After assembly a satellite is spun on a balancing table, and small masses are added until it runs true. Design that mass.

- Stations: M5 threaded holes, either through a 4.76 mm shelf at radius 216 mm or blind, with 8 mm of thread, in a ring at radius 285 mm.
- Room at the ring station: 16 mm from the hole's centre to the hull's skin, and 40 mm of height.
- Starting mass at least 90 g each, then reduced on the spot in steps of about a gram with a plain lathe.
- Magnetometers work on the same shelf, so nothing magnetic.
- 15 g along the axis at launch: about 15 N on each.
- Six a year, plus spares that the balancing crew will want.

Steel would be dense enough but disturbs the magnetometers, and aluminium of the same size would weigh only about 32 g. Brass C360 is dense, non-magnetic and turns cleanly, which matters because every slug is cut again at the balancing table.

It is a plain cylinder, 28 mm across and 20 mm high, with a 5.5 mm hole for an M5 screw. The volume is 11,840 mm³, so it weighs 100 g. Its 14 mm radius clears the hull's skin by 2 mm.

Balance is set by facing an end. Each millimetre removed takes off 5 g, so a 0.2 mm cut is the one-gram step. The screw must be shortened by as much as the slug: an M5 x 25 enters the thread by 5 mm at full height, but once 3 mm (15 g) is off the slug it reaches the end of the ring's 8 mm thread, and any further cut leaves the slug loose. Being round and centred on its hole, the slug keeps its centre of mass over the hole however it is turned or shortened.

CAD program (CadQuery, mm):

```python
"""Trim slug."""

import cadquery as cq

SLUG_D = 28
SLUG_H = 20
CLEAR = {2: 2.4, 3: 3.4, 4: 4.5, 5: 5.5, 6: 6.6, 8: 9, 10: 11}

result = (
    cq.Workplane("XY")
    .circle(SLUG_D / 2)
    .circle(CLEAR[5] / 2)
    .extrude(SLUG_H)
)
```
